The first reduction in a small toy gearbox is 6 to 1, and this is its large wheel. The motor's pinion is acetal, with 9 teeth of module 0.5, a 20 degree pressure angle and a profile shift of +0.4. It turns at 6,700 rpm, and gives 2 N mm when the motor is held still. The centre distance is 15.75 mm.

The wheel is pressed onto the end of a 2 mm steel shaft and finishes flush with it. Measured inward from that end, the pinion's teeth reach 3.2 mm, and the shaft's last bearing begins at 5.0 mm. A wall stands 0.5 mm beyond the end. The housing leaves a radius of 14.2 mm. Silicone grease is applied once, for life, and the toy should not whine. 200,000 wheels a year.

Six to one from 9 teeth makes 54, and the centre distance is the standard one for 63 teeth of module 0.5. As the pinion is shifted by +0.4, the wheel takes -0.4, which gives it an outside diameter of 27.6 mm. I choose PA6, because it runs quietly and wears little against an acetal pinion, and mould it with teeth and bore in one shot.

The load is small: 2 N mm at the pinion's 2.25 mm radius is 0.9 N on a tooth. A face of 2.5 mm is ample and lies wholly within the pinion's length. A recess leaves a 1.4 mm web between rim and hub, so the wheel cools evenly and stays round.

The grip on the shaft needs more length than the face offers. A hub of 5 mm diameter therefore runs 2.1 mm further inward, for a 1.94 mm press bore 4.6 mm long, of which 4.0 mm grips between the lead-ins. It ends 0.4 mm short of the bearing.

The model, in CadQuery:

```python
"""Lay gear. The side at z = LAY_GEAR_W is flush with the shaft's end; inward along the shaft is -z."""

import math
import cadquery as cq

DRAFT = 1
LEAD_IN = 0.3
PRESS_D = 1.94
FINE_M = 0.5
PINION_SHIFT = 0.4
LAY_TEETH = 54
LAY_GEAR_W = 2.5
LAY_HUB = 2.1


def polar(r, angle):
    return r * math.cos(math.radians(angle)), r * math.sin(math.radians(angle))


def shaft_hole(d, h0, h1):
    """A bore along z with a lead-in at each end."""
    r, c = d / 2, LEAD_IN
    return turned([(0, h0), (r + c, h0), (r, h0 + c), (r, h1 - c), (r + c, h1), (0, h1)])


def turned(profile):
    """A half section of (radius, height), revolved."""
    return cq.Workplane("XZ").polyline(profile).close().revolve(360, (0, 0, 0), (0, 1, 0))


def involute(m, teeth, shift, backlash, r):
    """Half the angle of a tooth at radius r, in degrees."""
    pressure, inv = math.radians(20), lambda a: math.tan(a) - a
    thick = m * (math.pi / 2 + 2 * shift * math.tan(pressure)) - backlash
    return math.degrees(thick / (m * teeth) + inv(pressure) - inv(math.acos(min(1, m * teeth / 2 * math.cos(pressure) / r))))


def gear(m, teeth, shift=0, backlash=0.08, addendum=1):
    """A spur gear's outline with a tooth on +x."""
    pitch = m * teeth / 2
    root, tip = pitch + m * (shift - 1.25), pitch + m * (shift + addendum)
    radii = (root, (root + tip) / 2, tip)
    half = [involute(m, teeth, shift, backlash, r) for r in radii]
    outline = cq.Workplane("XY")
    for k in range(teeth):
        angle = 360 * k / teeth
        rise = [polar(r, angle - a) for r, a in zip(radii, half)]
        fall = [polar(r, angle + a) for r, a in zip(radii, half)]
        outline = outline.lineTo(*rise[0]) if k else outline.moveTo(*rise[0])
        outline = outline.threePointArc(rise[1], rise[2]).lineTo(*fall[2]).threePointArc(fall[1], fall[0])
    return outline.close()


hub_end = 2.5 - LAY_HUB * math.tan(math.radians(DRAFT))

wheel = (
    gear(FINE_M, LAY_TEETH, -PINION_SHIFT)
    .extrude(LAY_GEAR_W)
    .cut(turned([(2.5, 1.4), (11.2, 1.4), (11.4, LAY_GEAR_W), (2.4, LAY_GEAR_W)]))
    .union(turned([(0, 0), (2.5, 0), (hub_end, -LAY_HUB), (0, -LAY_HUB)]))
    .cut(shaft_hole(PRESS_D, -LAY_HUB, LAY_GEAR_W))
)

result = wheel
```
